This rung joins the two inner rails of a telescopic ladder, and its open ends also receive the plugs that lock the ladder's length. Sizes are from the ladder's middle and the rung's axis.

- Rails: aluminium tubes 22 mm wide and 60 mm deep, with walls of 1.5 mm where the rung meets them. Their faces lie at 152 and 174 mm on each side. Openings are cut to suit the rung.
- The rung must hold the rails at that distance and not turn.
- Plug: 22 mm across with a domed tip, its axis 1 mm above the rung's. It reaches in to 156.2 mm, and the rung rests on it.
- While the ladder is being lengthened, the plug slides along the rail and must ride over the rung's end.
- An outer rail passes at 178 mm.
- Load: 1,470 N at midspan, either face up, wet or dry.
- Tread: 20 mm deep or more, with grip.
- 160,000 a year.

A hollow rung gives the tread and the plug's socket in one piece, so I extrude it in 6061: 28 mm square, with 2.2 mm under the treads and 1.5 mm at the sides. Over the 304 mm between the rails, 1,470 N gives 112 N·m. On about 1,340 mm³ that is 83 MPa.

I hold it by forming its own ends. A bead 1 mm high stands against each rail's inner side and a 3 mm flare lies on the outer one, and the square section can't turn in its opening. This needs ductile metal, hence the T4 temper, which yields at about 110 MPa, and no anodising, which would crack.

The flare stands only 1.3 mm off the rail, well short of the passing outer rail, and slopes at 22 degrees as a ramp for the plug. Inside the rail the bore is 24 mm high, so its top rests on the 22 mm plug. Seven grooves on both faces give grip either way up.

The model, in FreeCAD:

```python
"""Inner rung. As set: swelled into each rail's windows, with a bead against its inner side and a flare over its outer side."""

import FreeCAD as App
import Part
from FreeCAD import Vector
from math import cos, radians, sin, tan

RAIL_X = 163
RAIL_W = 22
INNER_RUNG = 28
INNER_R = 5
RUNG_SIDE, RUNG_TREAD = 1.5, 2.2  # walls
GROOVES, GROOVE_PITCH, GROOVE_W, GROOVE_DEEP = 7, 2.8, 1.5, 0.7
SWELL, BEAD, BEAD_L = 0.2, 1, 3
FLARE, FLARE_T, FLARE_RIM, FLARE_SLOPE = 3, 1.3, 0.3, 22  # it thins toward its rim, a ramp for the lock's plug


def rounded(x, width, height, radius):
    y, z = width / 2 - radius, height / 2 - radius
    arcs = []
    for cy, cz, start in ((y, z, 0), (-y, z, 90), (-y, -z, 180), (y, -z, 270)):
        points = [
            Vector(x, cy + radius * cos(radians(a)), cz + radius * sin(radians(a)))
            for a in (start, start + 45, start + 90)
        ]
        arcs.append(Part.Arc(*points))
    edges = []
    for arc, following in zip(arcs, arcs[1:] + arcs[:1]):
        edges.append(arc.toShape())
        edges.append(Part.LineSegment(arc.EndPoint, following.StartPoint).toShape())
    return Part.Wire(edges)


def rung_tube(size, radius, length, side=RUNG_SIDE, tread=RUNG_TREAD):
    """Serrated above and below, since either end of the ladder may stand on the floor."""
    along = Vector(length, 0, 0)
    bore = Part.Face(
        rounded(-length / 2, size - 2 * side, size - 2 * tread, radius - side)
    ).extrude(along)
    grooves = [
        Part.makeBox(
            length,
            GROOVE_W,
            2 * GROOVE_DEEP,
            Vector(
                -length / 2,
                (i - (GROOVES - 1) / 2) * GROOVE_PITCH - GROOVE_W / 2,
                z - GROOVE_DEEP,
            ),
        )
        for i in range(GROOVES)
        for z in (-size / 2, size / 2)
    ]
    body = Part.Face(rounded(-length / 2, size, size, radius)).extrude(along)
    return body.cut([bore] + grooves)


def loft_rings(rings, side=0, tread=0):
    sections = [
        rounded(
            x,
            INNER_RUNG + 2 * (rise - side),
            INNER_RUNG + 2 * (rise - tread),
            INNER_R + rise - side,
        )
        for x, rise in rings
    ]
    return Part.makeLoft(sections, True, True)


def both_ends(shape):
    return [shape, shape.mirror(Vector(0, 0, 0), Vector(1, 0, 0))]


outside, inside = RAIL_X + RAIL_W / 2, RAIL_X - RAIL_W / 2
crown = SWELL + FLARE - (FLARE_T - FLARE_RIM) / tan(radians(FLARE_SLOPE))
joint = [(inside - BEAD_L, 0), (inside - BEAD, BEAD), (inside, SWELL), (outside, SWELL)]  # (place, how far the walls stand out)
flare = [(outside, SWELL + FLARE), (outside + FLARE_RIM, SWELL + FLARE), (outside + FLARE_T, crown)]
mouth = [(outside + FLARE_T / 2, SWELL), (outside + FLARE_T, SWELL + FLARE_T / 2)]

rung = rung_tube(INNER_RUNG, INNER_R, 2 * inside)
rung = rung.multiFuse(both_ends(loft_rings(joint)) + both_ends(loft_rings(flare)))

result = rung.cut(both_ends(loft_rings(joint[:-1] + mouth, RUNG_SIDE, RUNG_TREAD)))
Part.show(result)
```
